- One of four large outer buttons around a round one on a toy robot's chest. 400,000 a year.
- Datum: the keypad's axis, with heights forward from the circuit board. The key lies in the quadrant of positive x and y.
- The opening has straight sides 0.5 mm from both axes, an inner arc of 7.55 mm radius about the axis, and an outer arc of 25.35 mm radius about (-5, -5). It narrows forward by 0.6 degrees a side.
- Behind the opening, a seat at height 8.5 stops the key. The pocket there has a radius of 20.55 mm.
- The round button's rim has a radius of 6.95 mm. The neighbouring outer buttons are this same piece, turned by 90 degrees.
- A rubber dome at (9.4, 9.4) has its top at height 4.2. It needs about 1.5 N and 1.0 mm of travel.
- The chest's skin lies at about height 14.5 beside the y axis, and falls to about 11 at the opening's outer end beside the x axis.
- Small fingers press anywhere on the face, and the button must not jam or come out.

A button pressed at its corner tilts, and its edge may slip behind the next one. The rim at the back therefore stands out 0.65 mm and is 2.8 mm deep. Neighbouring rims are 0.2 mm apart. After a straight press of 1.0 mm they still overlap by 1.8 mm in depth. A press on an outer corner tilts the key about its far corner. The post stands midway, so the pressed corner sinks by about 2.0 mm, and 0.8 mm of overlap is left. The same rim meets the seat and keeps the key in.

The key is blue ABS, injection moulded. It is hollow, with 1.2 mm sides and a 1.3 mm face, so that these cool evenly. The sides taper by 0.6 degrees, as the opening does, and leave about 0.25 mm of play.

A post 3.1 mm across at its tip reaches down to height 4.1. It presses the dome by 0.1 mm at rest, so the key does not rattle. A solid post would be 3.4 mm thick at its root, over twice the face, and would leave a sink mark there. The post is therefore a cross of two ribs, 0.8 mm thick at the root, about 0.6 of the face. They taper to 0.5 mm at the tip, so that they leave the mould easily.

The face is a shallow dome of 120 mm radius. It stands 5 to 7 mm above the chest, with a bevel along the outer edge and rounded rims for small fingers.

The part in CadQuery (millimetres):

```python
"""Sector key. Hollow, with a bevelled face, a flange and the post that presses its rubber dome.

z points forward and starts 28 mm behind the circuit board, so it is the height over the board plus 28.
KEY_FACE_Y, KEY_SEAT_Y and BOARD_Y are such levels with their sign turned.
"""

import math
import cadquery as cq

THIN_WALL = 1.3
KEY_FACE_Y = -48.6
KEY_DOME_R = 120
KEY_BEVEL = (2.8, 2.2)
KEY_R = 19.6
KEY_ARC_SHIFT = 5
KEY_INNER_R = 7.8
KEY_GAP = 1.5
KEY_WALL = 1.2
KEY_SEAT_Y, KEY_FLANGE, KEY_FLANGE_T, KEY_POST_D, DOME_PITCH = -36.5, 0.65, 2.8, 3.4, 9.4  # a flange too deep to slip behind its neighbour
KEY_POST_RIB = 0.8  # at the root, thin enough to leave no sink mark in the face
BOARD_Y = -28.0
DOME_H = 4.2


def sector(grow=0):
    """The key's outline about the keypad's axis, moved outward by grow."""
    middle = KEY_GAP / 2 - grow + 15
    return (
        cq.Sketch()
        .push([(-KEY_ARC_SHIFT, -KEY_ARC_SHIFT)])
        .circle(math.hypot(KEY_R + KEY_ARC_SHIFT, KEY_ARC_SHIFT) + grow)
        .reset()
        .circle(KEY_INNER_R - grow, mode="s")
        .push([(middle, middle)])
        .rect(30, 30, mode="i")
        .reset()
        .vertices(">(1,1,0)")
        .fillet(2.2 + grow)
        .reset()
        .vertices("<(1,1,0)")
        .fillet(1.3 + grow)
        .reset()
    )


KEY_POST_Z = -BOARD_Y + DOME_H - 0.1


def key_crown(inset=0):
    """What lies under the faces of a sector key: a shallow dome, and the bevel along its outer edge."""
    (width, depth), r = KEY_BEVEL, math.hypot(KEY_R + KEY_ARC_SHIFT, KEY_ARC_SHIFT)
    crease = -KEY_FACE_Y - 1 - inset * math.hypot(width, depth) / width
    bevel = cq.Solid.makeCone(
        r - width + 20 * width / depth,
        r - width - 5 * width / depth,
        25,
        cq.Vector(-KEY_ARC_SHIFT, -KEY_ARC_SHIFT, crease - 20),
        cq.Vector(0, 0, 1),
    )
    dome = cq.Workplane("YZ", origin=(0, 0, -KEY_FACE_Y - KEY_DOME_R)).sphere(KEY_DOME_R - inset)
    return dome.intersect(cq.Workplane(obj=bevel))


seat, face, at = -KEY_SEAT_Y, -KEY_FACE_Y, (DOME_PITCH, DOME_PITCH, KEY_POST_Z)
room = (
    cq.Workplane("XY", origin=(0, 0, seat - KEY_FLANGE_T))
    .placeSketch(sector(-KEY_WALL))
    .extrude(face - seat + KEY_FLANGE_T, taper=0.6)
    .intersect(key_crown(THIN_WALL))
)

key = (
    cq.Workplane("XY", origin=(0, 0, seat))
    .placeSketch(sector())
    .extrude(face - seat + 1, taper=0.6)
    .intersect(key_crown())
)
crease = key.edges().filter(lambda edge: edge.Center().z > face - 1.5).sort(lambda edge: edge.Length())[-1]
key = crease.fillet(2)

top = key.faces().filter(lambda f: f.normalAt().z > 0.5)
top_edges = [edge for f in top.vals() for edge in f.Edges()]
rim = [edge for edge in top_edges if sum(edge.isSame(other) for other in top_edges) == 1]
key = key.newObject(rim).fillet(0.7)

flange = (
    cq.Workplane("XY", origin=(0, 0, seat - KEY_FLANGE_T))
    .placeSketch(sector(KEY_FLANGE))
    .extrude(KEY_FLANGE_T)
)
key = key.union(flange).cut(room)

for w, h in ((KEY_POST_D, KEY_POST_RIB), (KEY_POST_RIB, KEY_POST_D)):  # the post is a cross of two ribs, which taper toward the tip
    rib = (
        cq.Workplane("XY", origin=at)
        .rect(w - 0.3, h - 0.3)
        .workplane(offset=face - KEY_POST_Z - 1.5)
        .rect(w, h)
        .loft(ruled=True)
    )
    key = key.union(rib)

result = key
```
